- Carries the torque of a gear motor from its last planet carrier to the customer's hub. Positions run from the mounting face.
- Hub: 8 mm bore, on the front 15 of the 20 mm that stand ahead of the face. Its set screw needs a flat 15 long from the tip, 7 across.
- Two bearings of 8 mm bore: 2 ahead to 4 behind, and 5 to 11 behind.
- Ahead of the front bearing: a 0.2 mm shim and a DIN 471 circlip, 8 × 0.8.
- Carrier: from 11.1 to 16.4 behind, pressed on. Bore 7.97 H7 with a flat 3 mm from the axis, on the same side as the hub's flat.
- A gear turns at another speed from 16.5 behind; the shaft must not reach it.
- Loads: 0.71 N m; 50 N sideways, 10 ahead of the face; 50 N along the shaft. Turns both ways at up to 400 rpm.
- Needed: 50,000 a year.

Stress doesn't decide this shaft. The side load bends it by 50 × 11 = 550 N mm at the front bearing, which is 11 MPa on 8 mm. C45 steel carries that without hardening. What matters is the diameter, because the carrier holds by its press fit alone, so the shaft is turned, milled and then ground.

The circlip groove is the standard one, 7.6 mm in diameter and 0.9 wide. Its rear edge lies 2.2 ahead of the mounting face, which leaves exactly the shim between clip and bearing.

Two flats lie on the same side, both 3 mm from the axis. The front one is the hub's. The rear one starts at 11.1, just behind the second bearing, so both bearings sit on full round. It runs out through the end, so the carrier slides on from there.

The shaft ends at 16.2, inside the carrier. Both ends have 0.4 mm chamfers. A narrow groove, 7.4 mm in diameter, lies 4.5 from the tip.

The model, in OpenSCAD:

```openscad
// Output shaft.

$fn = 96;

PILOT_L = 2;
SHAFT_D = 8;
SHAFT_OUT = 20;
FLAT_L = 15;
FLAT_ACROSS = 7;
SHAFT_CHAMFER = 0.4;
TIP_GROOVE_AT = 4.5;
TIP_GROOVE_D = 7.4;
TIP_GROOVE_W = 0.7;
BEARING_W = 6;
WEB_L = 1;
SHIM_T = 0.2;
CLIP_GROOVE_D = 7.6;
CLIP_GROOVE_W = 0.9;
REAR_BEARING_Z = BEARING_W - PILOT_L + WEB_L;
CLIP_GROOVE_Z = -PILOT_L - SHIM_T - CLIP_GROOVE_W;
FLOAT = 0.1;
CARRIER_T = 4.5;
HUB_L = 0.8;
CARRIER_Z = REAR_BEARING_Z + BEARING_W + FLOAT;
SECOND_STAGE_Z = CARRIER_Z + HUB_L + CARRIER_T + FLOAT;
SHAFT_END_Z = SECOND_STAGE_Z - 3 * FLOAT;
EPS = 0.01;

module ring(d, bore, length) {
    linear_extrude(length)
        difference() {
            circle(d = d);
            circle(d = bore);
        }
}

module chamfered_rod(d, length, chamfer) {
    rotate_extrude()
        polygon([
            [0, 0],
            [d / 2 - chamfer, 0],
            [d / 2, chamfer],
            [d / 2, length - chamfer],
            [d / 2 - chamfer, length],
            [0, length]
        ]);
}

module shaft() {
    difference() {
        translate([0, 0, -SHAFT_OUT])
            chamfered_rod(SHAFT_D, SHAFT_OUT + SHAFT_END_Z, SHAFT_CHAMFER);

        for (groove = [
            [TIP_GROOVE_AT - SHAFT_OUT, TIP_GROOVE_D, TIP_GROOVE_W],
            [CLIP_GROOVE_Z, CLIP_GROOVE_D, CLIP_GROOVE_W]
        ])
            translate([0, 0, groove[0]])
                ring(SHAFT_D + 1, groove[1], groove[2]);

        // a flat for the user's hub, and the carrier's
        for (flat = [
            [-SHAFT_OUT - EPS, FLAT_L + EPS],
            [CARRIER_Z, FLAT_L]
        ])
            translate([FLAT_ACROSS - SHAFT_D / 2, -SHAFT_D / 2, flat[0]])
                cube([SHAFT_D, SHAFT_D, flat[1]]);
    }
}

shaft();
```
